The cassette lock's door needs a hand-turned catch below it. It nips the door to its O-ring until pumping starts. If the lock is vented too far, the door must lift against a spring.

It turns on an 8 mm shoulder screw that passes through the pedestal's front cover. Take the screw's axis and the cover's face as datum. The screw head is 13 mm across, with its underside 23.5 mm out. Under it sits a wave spring, 12 mm outside and 5.5 long, giving about 60 N.

The door's lower edge is 12 mm above the axis. A brass strike pad on the door, 4 mm thick, spans 16 to 54 mm above the axis, 34 to its left and 28 to its right. Before pumping, door and pad stand about 1 mm further out. Turned down, the catch must let the door swing over it. Clean room; 20 a year.

Acetal slides on the brass pad and on the steel screw without grease, which suits a clean room. It is milled from plate.

The body is a block 44 mm wide and 19 thick that also serves as the knob. It reaches 48 mm above the axis, so it covers most of the strike pad. On the other side it reaches only 10 mm. Turned down, it therefore lies 2 mm below the door's edge.

A hub 14 mm in diameter stands 4 mm out at the back. That equals the pad's thickness, so the body turns level with the pad's face. Before pumping the pad stands about 1 mm further out, and the 1.5 mm chamfer round the body rides up its edge.

The bore is 8.5 mm for the 8 mm shoulder. A counterbore, 14.5 mm wide and 5 deep, holds the spring. It also lets the screw head sink in when the door pushes the latch outward. The pad pushes 16 mm above the axis, so the latch tilts by the bore's play, 0.5 mm over 18 mm of length. That puts the counterbore's mouth 0.39 mm off the screw's axis. A counterbore of 13.5 mm would leave only 0.25 mm of room round the head, which would catch on its rim; 14.5 mm leaves 0.75 mm.

The part in FreeCAD (millimetres):

```python
"""Latch. Its spring holds the door to the O-ring until the vacuum takes over, and lets it lift if the lock is vented too far.

The screw's axis is z, and y points up when the door is latched. z = 0 is the body's back, 4 mm out from the cover's face.
"""

import FreeCAD as App
import Part
from FreeCAD import Vector

LATCH_T = 19
LATCH_CHAMFER = 1.5
STRIKE_T = 4
LATCH_SEAT = 14
LATCH_HUB = 14


def turned(d, z0, z1):
    """A cylinder of diameter d about the z axis, from z0 to z1."""
    return Part.makeCylinder(d / 2, z1 - z0, Vector(0, 0, z0))


latch = Part.makeBox(44, 58, LATCH_T, Vector(-22, -10, 0))
upright = [e for e in latch.Edges if abs(e.CenterOfMass.z - LATCH_T / 2) < 0.01]
latch = latch.makeFillet(8, upright)
rims = [e for e in latch.Edges if abs(e.CenterOfMass.z - LATCH_T / 2) > 1]
latch = latch.makeChamfer(LATCH_CHAMFER, rims)  # rides up the strike pad
latch = latch.fuse(turned(LATCH_HUB, -STRIKE_T, 0))
bore = turned(8.5, -STRIKE_T, LATCH_T).fuse(turned(14.5, LATCH_SEAT, LATCH_T))  # clears the screw's head when the latch tilts
latch = latch.cut(bore).removeSplitter()

result = latch
Part.show(result)
```
